- Wheel centre for a small indoor robot: it joins a rubber tyre to a steel axle.
- Measure from the hub's inner face, outward, in mm.
- Axle: 2.52 in diameter, with a straight knurl from 3 to 8. A 3.97 shoulder stops the hub at 0. The axle runs on past the hub's outer end.
- Tyre: relaxed bore 15.1 from 0 to 9, then a recess 17 in diameter out to its side face at about 10. It should sit stretched by 2 to 3%.
- Torque up to 0.075 N m in both directions, if the wheel jams; 2.5 N of weight and 2 N of side force at the tyre.
- The outer face is in plain view and should look like a small vehicle's wheel.
- Required: four a year.

Four hubs are too few for a mould, so they are turned from ABS rod in two set-ups. ABS gives a little as it is pressed over the axle's knurl, and it takes bright plating well.

The barrel is 15.5 mm, which stretches the 15.1 mm tyre by 2.6%. The barrel is plain, and friction alone is too little to keep the tyre from creeping round. With rubber of about 2 N/mm², the stretch presses the tyre on with some 7.5 N in all; at a friction of 0.8 this holds 7.5 x 0.8 x 7.75 = 47 N mm, or about 0.05 N m of the 0.075 N m needed. So the tyre is glued to the barrel all round: it is pushed dry over the degreased barrel up to the flange, then its inner lip is lifted and thin cyanoacrylate run under it. The glue has only 75 / 7.75 = 10 N to carry, or 0.1 N/mm² on a band 2 mm wide. A worn tyre has to be cut off. A 17 mm flange from 9 to 10.3 mm fills the tyre's recess and stops it from walking outward.

The bore is 2.5 mm right through, with a lead-in at the inner face.

For the look of a wheel, five windows are milled 3 mm deep and leave five spokes. Their 0.75 mm corners suit a 1.5 mm cutter. They stop short of the bore by about 1.9 mm, so the press fit keeps its wall. Five shallow 1 mm holes and a small nose finish the face.

The part in FreeCAD (millimetres):

```python
"""Hub."""

import math

import FreeCAD as App
import Part
from FreeCAD import Vector

EDGE = 0.3  # lead-in of the bore and bevel of the flange; the barrel's inner end has twice as much
HUB_D, HUB_FLANGE_W, HUB_FACE_W = 17, 9, 10.3
HUB_BARREL_D, HUB_BORE = 15.5, 2.5  # the tyre is glued to the plain barrel
SPOKES, WINDOW_DEPTH, WINDOW_CORNER_R = 5, 3, 0.75  # round corners
WINDOW_R0, WINDOW_R1, WINDOW_ANGLE = 3.9, 5.7, 19  # centres of a window's corners
STUD_R, STUD_D, STUD_DEPTH = 3.1, 1, 0.6
HUB_NOSE_D, HUB_NOSE_H = 4.2, 0.8

Z = Vector(0, 0, 1)


def lead_in_hole(diameter, depth):
    hole = Part.makeCylinder(diameter / 2, depth)
    return hole.fuse(Part.makeCone(diameter / 2 + EDGE, diameter / 2, EDGE))


def polar(x, y, angle, z):
    """Point (x, y) turned about the Z axis, at height z."""
    a = math.radians(angle)
    return Vector(x * math.cos(a) - y * math.sin(a), x * math.sin(a) + y * math.cos(a), z)


barrel, flange, nose = HUB_BARREL_D / 2, HUB_D / 2, HUB_NOSE_D / 2

floor = HUB_FACE_W - WINDOW_DEPTH
start = polar(WINDOW_R1, 0, -WINDOW_ANGLE, floor)
end = polar(WINDOW_R1, 0, WINDOW_ANGLE, floor)
rim = Part.Arc(start, Vector(WINDOW_R1, 0, floor), end).toShape()
sides = Part.makePolygon([end, Vector(WINDOW_R0, 0, floor), start])
window = Part.Face(Part.Wire([rim] + sides.Edges)).makeOffset2D(WINDOW_CORNER_R)
window = window.extrude(Vector(0, 0, WINDOW_DEPTH))

points = [(0, 0), (barrel - 2 * EDGE, 0), (barrel, 2 * EDGE), (barrel, HUB_FLANGE_W),
          (flange, HUB_FLANGE_W), (flange, HUB_FACE_W - EDGE), (flange - EDGE, HUB_FACE_W), (nose, HUB_FACE_W),
          (nose, HUB_FACE_W + HUB_NOSE_H), (0, HUB_FACE_W + HUB_NOSE_H), (0, 0)]
profile = Part.Face(Part.makePolygon([Vector(x, 0, z) for x, z in points]))
hub = profile.revolve(Vector(0, 0, 0), Z, 360)

for i in range(SPOKES):
    angle = i * 360 / SPOKES
    hub = hub.cut(window.rotated(Vector(0, 0, 0), Z, angle))
    stud = polar(STUD_R, 0, angle + 180 / SPOKES, HUB_FACE_W - STUD_DEPTH)
    hub = hub.cut(Part.makeCylinder(STUD_D / 2, STUD_DEPTH, stud))
hub = hub.cut(lead_in_hole(HUB_BORE, HUB_FACE_W + HUB_NOSE_H + 1))

result = hub.removeSplitter()
Part.show(result)
```
